An upright bearing plate in a servo is already placed exactly by three posts at its front. Its lower edge still needs a tie to the floor, to steady it against vibration and up to 260 N of sideways shaft load, which the posts share. The tie must not shift the plate when tightened. From the corner where the plate's rear face would meet the floor's top face, an M3 stud rises from the floor 10.5 mm behind, and the plate has an M3 thread 18 mm up. Folding can put floor and plate up to half a millimetre out of place. One per servo, 400 a year.

Tightening must lock the plate where it stands, so this bracket has no locating feature at all. Each leg has a slot 3.8 mm wide and 5 mm long, which gives the M3 fastening 1 mm of travel either way along the leg and 0.4 mm across. That covers the half millimetre of folding error in height and depth, and friction under the screw and nut then carries the load.

It is a right angle of 2 mm 5052, 13 mm wide, laser-cut and folded once with a 2 mm inside radius. The legs are 15.5 and 23 mm long, which leaves 5 mm from each slot's centre to the rounded end. The floor slot lies 10.5 mm out, so a 7 mm washer sits flat, 3 mm clear of the bend.

The part in build123d (millimetres):

```python
"""Brace."""

from build123d import *

M3_WIDE = 3.8
SHEET, SHEET_R = 2, 2
BEND = SHEET + SHEET_R
BRACE_W = 13
BRACE_SLOTS = (10.5, 18)
BRACE_END = 5
BRACE_SET = 1.2


def bend_section(start, outward, inward, thickness, radius):
    """The section of a right-angle bend. start lies on its centre line; outward and inward point to its two ends."""
    with BuildSketch(Plane(start, x_dir=outward, z_dir=Vector(outward).cross(Vector(inward)))) as section:
        Circle(radius + thickness)
        Circle(radius, mode=Mode.SUBTRACT)
        Rectangle(2 * (radius + thickness), 2 * (radius + thickness), align=Align.MIN, mode=Mode.INTERSECT)
    return section.sketch


def across(y):
    """The plane at depth y as seen from the front; extrusions run toward the viewer."""
    return Plane.XZ.offset(-y)


with BuildPart() as brace:
    extrude(bend_section((-BRACE_W / 2, BEND, BEND), (0, -1, 0), (0, 0, -1), SHEET, SHEET_R), BRACE_W, dir=(1, 0, 0))
    for plane, slot in zip((Plane.XY, across(SHEET)), BRACE_SLOTS):
        with BuildSketch(plane) as leg:
            with Locations((0, BEND)):
                Rectangle(BRACE_W, slot + BRACE_END - BEND, align=(Align.CENTER, Align.MIN))
            fillet(leg.vertices().group_by(Axis.Y)[-1], SHEET)
            with Locations((0, slot)):
                SlotCenterToCenter(BRACE_SET, M3_WIDE, rotation=90, mode=Mode.SUBTRACT)
        extrude(amount=SHEET)

result = brace.part
```
